This part carries a 50 g GNSS receiver on top of a quadcopter's mast and keeps its compass pointing ahead. Measured down from the receiver's flat underside, which is 66 mm across, the mast's end lies at 3.5 mm and a 2 mm hole in its rear wall at 7 mm; the mast is a 10 x 8 mm tube. The receiver has two M3 threads, 6.5 mm deep, 15 mm to the left and right of the axis, and a 3 mm cable that runs down inside the mast. The part must not be magnetic, a hard landing loads it with 5 N, and the yearly need is 60.

Next to a compass, ordinary steel is out. Aluminium 6061-T6 is not magnetic, and as the part is round it is turned from bar.

A flange 40 mm across and 3 mm thick lies flat against the receiver. It has two 3.4 mm holes, and an M3 x 8 screw then reaches 5 mm into the 6.5 mm threads.

Below it a 13 mm neck holds the mast in a 10.2 mm socket, 10 mm deep, with a glue gap and a lead-in. The socket's floor is 0.5 mm above the mast's end. A 2 mm cross hole to the rear, 7 mm from the receiver, takes a pin, and this alone sets height and heading, whatever the sawn end is like. Through the floor a 6 mm hole leaves room for the 3 mm cable.

CAD program (CadQuery, mm):

```python
"""Mast cap, drawn upside down: the face against the receiver lies on z = 0, Z points down the mast, and +Y is the rear."""

import math
import cadquery as cq

CLEAR = {2.5: 2.9, 3: 3.4, 4: 4.5, 5: 5.5}  # clearance holes
LEAD_IN = 0.4
CLOCK_D = 2
MAST_SEAT = 10.2
LEAD_HOLE = 6
FOOT_D = 39
NECK_D = 13
MAST_CAP_D, MAST_CAP_T, MAST_CAP_H, PUCK_SCREW_R = 40, 3, 13, 15
MAST_DEEP, MAST_PIN_AT = 10, 7  # the socket's depth, and the pin's distance from the face against the receiver


def circle_of(radius, count, start=0):
    return [(radius * math.cos(a), radius * math.sin(a)) for a in (math.radians(start + 360 * k / count) for k in range(count))]


PUCK_HOLES = circle_of(PUCK_SCREW_R, 2)


def turned(profile):
    """A half section (radius, height), revolved about Z."""
    return cq.Workplane("XZ").polyline(profile).close().revolve(360, (0, 0, 0), (0, 1, 0))


def rear_pin_holes(*heights):
    """Holes for spring pins, from the Z axis to the rear."""
    return cq.Workplane("XZ").pushPoints([(0, z) for z in heights]).circle(CLOCK_D / 2).extrude(-FOOT_D / 2)


def mast_socket(height, depth):
    """From the mouth of a socket for the mast down to its end."""
    return [(MAST_SEAT / 2 + LEAD_IN, height), (MAST_SEAT / 2, height - LEAD_IN), (MAST_SEAT / 2, height - depth)]


MAST_CAP_PROFILE = [(MAST_CAP_D / 2, 0), (MAST_CAP_D / 2, MAST_CAP_T), (NECK_D / 2, MAST_CAP_T), (NECK_D / 2, MAST_CAP_H)]

section = [*MAST_CAP_PROFILE, *mast_socket(MAST_CAP_H, MAST_DEEP), (LEAD_HOLE / 2, MAST_CAP_H - MAST_DEEP), (LEAD_HOLE / 2, 0)]
pin = rear_pin_holes(MAST_PIN_AT)
cap = (
    turned(section)
    .cut(pin)
    .copyWorkplane(cq.Workplane("XY"))
    .pushPoints(PUCK_HOLES)
    .circle(CLEAR[3] / 2)
    .cutBlind(MAST_CAP_T)
)

result = cap
```
